- Four of these uprights join the base plate of a benchtop centrifuge to its drum-shaped housing, and hold up the chamber bowl between them.
- Lower end: stands on the base plate, 2.66 mm thick. An M4 x 10 screw comes up through the plate.
- Upper end: 184.9 mm above the plate's upper face. It carries the bowl's flange, 0.91 mm, and the housing's top, 1.52 mm, both held down by another M4 x 10 screw.
- Each upright stands 189 mm from the machine's axis. The flange is flat only from radius 184.5 to 193.5; the bowl's wall comes out to 180.9.
- Load: someone may pull the locked lid upward with 150 N. Assume that one upright takes it all.
- Dry space inside the housing, out of sight.
- 12,000 a year, four to a machine.

This is a spacer with a thread in each end, so I saw it from round bar and machine nothing but the ends. Free-cutting 11SMnPb30 drills and taps quickly, which counts at 12,000 a year; zinc keeps off rust.

The length of 184.91 mm sets the height of bowl and housing. The bar is 7.938 mm across. On its centre at radius 189 it covers 185.0 to 193.0, so the whole end face bears on the flat part of the flange, and it stands 4 mm clear of the bowl's wall.

Each end has 10 mm of M4 thread in a hole 13 mm deep. The screws reach in 7.3 mm at the bottom and 7.6 mm at the top, so neither runs out of thread before it clamps.

Strength is no issue. Round the thread, the weakest section is π/4 × (7.94² - 4²) ≈ 37 mm², and 150 N / 37 mm² ≈ 4 MPa.

The part in OpenSCAD (millimetres):

```openscad
// Pillar.

$fn = 96;

DRUM_T = 1.52;
DRUM_Z1 = 217;
BOWL_T = 0.91;
BOWL_Z1 = DRUM_Z1 - DRUM_T;
FOOT_H = 27;
BASE_T = 2.66;
BASE_Z0 = FOOT_H;
BASE_Z1 = BASE_Z0 + BASE_T;
PILLAR_D = 7.938;
PILLAR_THREAD = 10;
PILLAR_L = BOWL_Z1 - BOWL_T - BASE_Z1;
eps = 0.01;

// Threaded hole with its tap drill, going up from z = 0
module thread_hole() {
    translate([0, 0, -eps]) {
        cylinder(d = 4, h = PILLAR_THREAD + eps);
        cylinder(d = 3.3, h = PILLAR_THREAD + 3 + eps);
    }
}

module pillar() {
    difference() {
        cylinder(d = PILLAR_D, h = PILLAR_L);
        thread_hole();
        translate([0, 0, PILLAR_L]) rotate([180, 0, 0]) thread_hole();
    }
}

pillar();
```
